This bowl catches the sugar threads that a spinning head flings out at height 144 and radius 57, and comes off by hand for washing; heights are from the table, radii from the spindle axis. It drops over a warm steel shroud of radius 75 onto ledges at height 76.5, radii 82.8 to 85.1, and turns 20° to lock under three hooks, 12° wide, that reach out to radius 82.4 with undersides at height 78.55 and a stop 10.3° past each hook's middle. A clear rim presses on at height 143.5, with a skirt of inner radius 128.4 and barbs reaching in to radius 126.8 at height 138.3; the bowl may reach radius 155, must keep stray sugar from the machine below, and is made 100,000 times a year in moulds without slides.

PP is light, washes well and bends without cracking, which the locking fingers need. The bowl is moulded with an even 1.8 mm wall that sweeps up in a 59 mm curve to radius 122, then turns out and down into a lip. The lip's edge, at radius 127.6 and height 138.5, gives the rim's barbs 0.8 mm to catch.

In the middle a collar rises to about height 90 and closes in to a bore of radius 75.8. It centres the bowl on the shroud with 0.8 mm of play and dams most stray sugar.

Three tabs reach 2.2 mm under the hooks. Each carries a sprung finger, 1.9 mm wide, whose ramp is pressed down 0.45 mm by the hook and clicks up behind it. Over 10 mm of length that strains the PP by 1.5 × 1.8 × 0.45 / 10² = 1.2%. Windows through the collar above the tabs let a straight-opening mould form them, but a little stray sugar can fall through onto the frame.

The model, in FreeCAD:

```python
"""Bowl."""

import math
import FreeCAD as App
import Part
from FreeCAD import Vector

WALL, DRAFT = 2, 1
HOOKS = 3
HOOK_HALF = 6
STOP_FROM = 10.3
BOWL_WALL, BOWL_Z, BOWL_TOP, BOWL_LIP_R, BOWL_LIP_Z = 1.8, 76.5, 143.5, 126.7, 138.5
BOWL_LINE = [(84.5, BOWL_Z + BOWL_WALL / 2), (114.5, 96.5), (122, BOWL_TOP - BOWL_WALL / 2),
             (BOWL_LIP_R - 0.1, BOWL_TOP - BOWL_WALL / 2), (BOWL_LIP_R, BOWL_LIP_Z)]
COLLAR_R, COLLAR_BORE_R, COLLAR_BEND = 83.3, 75.8, 2
COLLAR_LINE = [(COLLAR_BORE_R - 1, 90), (COLLAR_R + BOWL_WALL / 2 - 0.2, 87), (COLLAR_R + BOWL_WALL / 2, BOWL_Z - 1)]
TAB_R, TAB_FROM, FINGER_W, DETENT_H = 80.2, -8, 1.9, 0.7  # bayonet tabs, each with a sprung finger
FINGER = [(-9, 0), (5.6, 0), (5.6, 0.9), (1.7, BOWL_WALL + DETENT_H), (1.1, BOWL_WALL + DETENT_H), (-0.4, BOWL_WALL), (-9, BOWL_WALL)]  # from the hook's far edge
BOWL_BENDS = [59, 2, 2]


def beside(point, heading, distance):
    """The point a distance to the left of another, seen along a heading."""
    return (point[0] - distance * math.sin(heading), point[1] + distance * math.cos(heading))


def wall_side(line, distance, radii):
    """One side of a wall: its start, three points for each bend, and its end."""
    headings = [math.atan2(z1 - z0, r1 - r0) for (r0, z0), (r1, z1) in zip(line, line[1:])]
    points = [beside(line[0], headings[0], distance)]
    for corner, radius, h0, h1 in zip(line[1:-1], radii, headings, headings[1:]):
        bend = math.copysign(radius, h1 - h0)
        middle = (h0 + h1) / 2
        centre = beside(corner, middle, bend / math.cos((h1 - h0) / 2))
        points += [beside(centre, h, distance - bend) for h in (h0, middle, h1)]
    points.append(beside(line[-1], headings[-1], distance))
    return [Vector(r, 0, z) for r, z in points]


def strip(line, t, radii):
    """The section of a wall t thick along a middle line with rounded corners."""
    left = wall_side(line, t / 2, radii)
    right = wall_side(line, -t / 2, radii)[::-1]
    edges = []
    for side, other in ((left, right), (right, left)):
        for i in range(1, len(side) - 1, 3):
            edges.append(Part.makeLine(side[i - 1], side[i]))
            edges.append(Part.Arc(side[i], side[i + 1], side[i + 2]).toShape())
        edges.append(Part.makeLine(side[-2], side[-1]))
        edges.append(Part.makeLine(side[-1], other[0]))
    return Part.Face(Part.Wire(edges))


def spun(line, t, radii):
    """A round wall t thick, from its middle line (r, z)."""
    return strip(line, t, radii).revolve(Vector(0, 0, 0), Vector(0, 0, 1), 360)


def sector(z, r0, r1, a0, a1, grow=0):
    """A piece of a ring between two radii and two angles, at height z, with every side moved out by grow."""
    r0, r1 = r0 - grow, r1 + grow
    w0, w1 = (math.degrees(math.asin(grow / r)) for r in (r0, r1))
    inner = polar(r0, (a0 - w0, (a0 + a1) / 2, a1 + w0), z)
    outer = polar(r1, (a0 - w1, (a0 + a1) / 2, a1 + w1), z)
    return Part.Wire([
        Part.Arc(inner[2], inner[1], inner[0]).toShape(),
        Part.makeLine(inner[0], outer[0]),
        Part.Arc(outer[0], outer[1], outer[2]).toShape(),
        Part.makeLine(outer[2], inner[2]),
    ])


def polar(r, angles, z):
    return [Vector(r * math.cos(math.radians(a)), r * math.sin(math.radians(a)), z) for a in angles]


def per_hook(piece):
    """A copy of a piece for each hook."""
    return [piece.rotated(Vector(0, 0, 0), Vector(0, 0, 1), k * 360 / HOOKS) for k in range(HOOKS)]


def tab_windows():
    """The room over each bayonet tab, open through the top of the bowl's collar."""
    sides = (TAB_R - 0.4, COLLAR_R + 0.1, TAB_FROM - 0.5, STOP_FROM + 0.5)
    height = COLLAR_LINE[0][1] + WALL - BOWL_Z
    bottom = sector(BOWL_Z + 0.5, *sides)
    top = sector(BOWL_Z + 0.5 + height, *sides, grow=height * math.tan(math.radians(DRAFT)))
    return per_hook(Part.makeLoft([bottom, top], True, True))


bowl = (
    spun(BOWL_LINE, BOWL_WALL, BOWL_BENDS)
    .fuse(spun(COLLAR_LINE, BOWL_WALL, [COLLAR_BEND]))
    .cut(Part.makeCylinder(BOWL_LIP_R, BOWL_Z))
)
bowl = bowl.makeFillet(BOWL_WALL / 3, [
    e for e in bowl.Edges
    if isinstance(e.Curve, Part.Circle) and BOWL_Z + 1 < e.CenterOfMass.z < BOWL_Z + 4
])
bowl = bowl.cut(Part.makeCylinder(COLLAR_BORE_R, BOWL_TOP))
bowl = bowl.cut(tab_windows())

tab = Part.Face(sector(BOWL_Z, TAB_R, COLLAR_R + BOWL_WALL / 2, TAB_FROM, 0)).extrude(Vector(0, 0, BOWL_WALL))
bowl = bowl.fuse(per_hook(tab))

# each finger's ramp clicks behind its hook as its tip meets the stop
outline = Part.makePolygon([Vector(TAB_R - 0.1, y, BOWL_Z + z) for y, z in FINGER + FINGER[:1]])
finger = (
    Part.Face(outline)
    .extrude(Vector(FINGER_W, 0, 0))
    .rotated(Vector(0, 0, 0), Vector(0, 0, 1), HOOK_HALF)
)
bowl = bowl.fuse(per_hook(finger)).removeSplitter()

result = bowl
Part.show(result)
```
